Dealers may later offer a loose heat shield for the lowest burner of our upright gas grill. Give it two holders, welded to the grill's floor.

The shield has two slots, 10 mm wide and 5 mm deep, 58 mm apart. They drop over upright prongs, and the shield's edge then rests 52 mm above the floor. It weighs 1 kg at most and must not lift off when brushed against.

The holders stand between the floor's front edge and a cross bar 28 mm behind it. The burner's glowing face, about 850 °C, begins 60 mm above the floor, some 10 mm further back than the bar. Without the shield the holders stay in place and get wiped.

Both sides should use one piece. That is 400 a year.

Each holder is a flat plate of 3 mm stainless 304, laser-cut, with a foot, a shoulder and a prong. Nothing needs folding.

The shoulder is 52 mm above the floor and 22 mm long, and carries the shield's edge. The prong rises another 38 mm, so the shield has to be lifted well clear before it comes off. It is 8 mm wide at the root and 6 mm near the tip, which leads it into the 10 mm slot. Its 3 mm thickness leaves 2 mm of play in the slot's depth for heat growth.

From the middle of the tip, the root reaches 4 mm to either side. With the tips 58 mm apart, the outer flanks stand 66 mm apart at the root, and the outer ends of the slots 68 mm. If the root reached 5 mm outward, the flanks would stand just as far apart as the slots' ends, the rounded corners would add another 0.2 mm a side, and the shield would jam before it reached the shoulders.

The corner between prong and shoulder is rounded by only 0.5 mm. A 2 mm radius would run 2 mm along the shoulder, past the slot's end 1 mm away, and hold the shield 0.2 mm up. With the small radius, at least 0.5 mm of play is left at either end of each slot.

The foot is 36 mm wide and offset from the prong. Turned half round, the same piece serves the other side, with both shoulders facing inward.

The prong stands before the glowing face. 304 resists scaling to about 870 °C and the prong should stay cooler than the burner, but this has to be tested.

The part in build123d (millimetres):

```python
"""Shield lug. Its prong is for a loose heat shield, which is not fitted."""

from build123d import *

PLATE = 3


def outline(corners):
    """A sketch through corners (x, y) or (x, y, radius)."""
    with BuildSketch(mode=Mode.PRIVATE) as sketch:
        Polygon(*[c[:2] for c in corners], align=None)
        for x, y, radius in (c for c in corners if len(c) > 2 and c[2]):
            fillet(sketch.vertices().sort_by_distance((x, y, 0))[0], radius)
    return sketch.sketch


def pad(shape, along, start, end, mode=Mode.ADD):
    """Extrudes a sketch along "x" (drawn in y, z), "y" (in x, z), "z", or the z of a location."""
    sketch = outline(shape) if isinstance(shape, list) else shape
    if isinstance(along, str):
        plane, sign = {"x": (Plane.YZ, 1), "y": (Plane.XZ, -1), "z": (Plane.XY, 1)}[along]
    else:
        plane, sign = Plane(along), 1
    extrude(sketch.moved(plane.offset(sign * start).location), amount=end - start, dir=plane.z_dir * sign, mode=mode)


with BuildPart() as piece:
    # the prong's root and its rounded corners stay clear of the ends of a 10 mm slot
    pad([(-10, 0), (26, 0), (26, 52, 2), (4, 52, 0.5), (3, 90, 2), (-3, 90, 2), (-4, 52, 2), (-10, 48, 2)], "y", -PLATE, 0)

result = piece.part
```
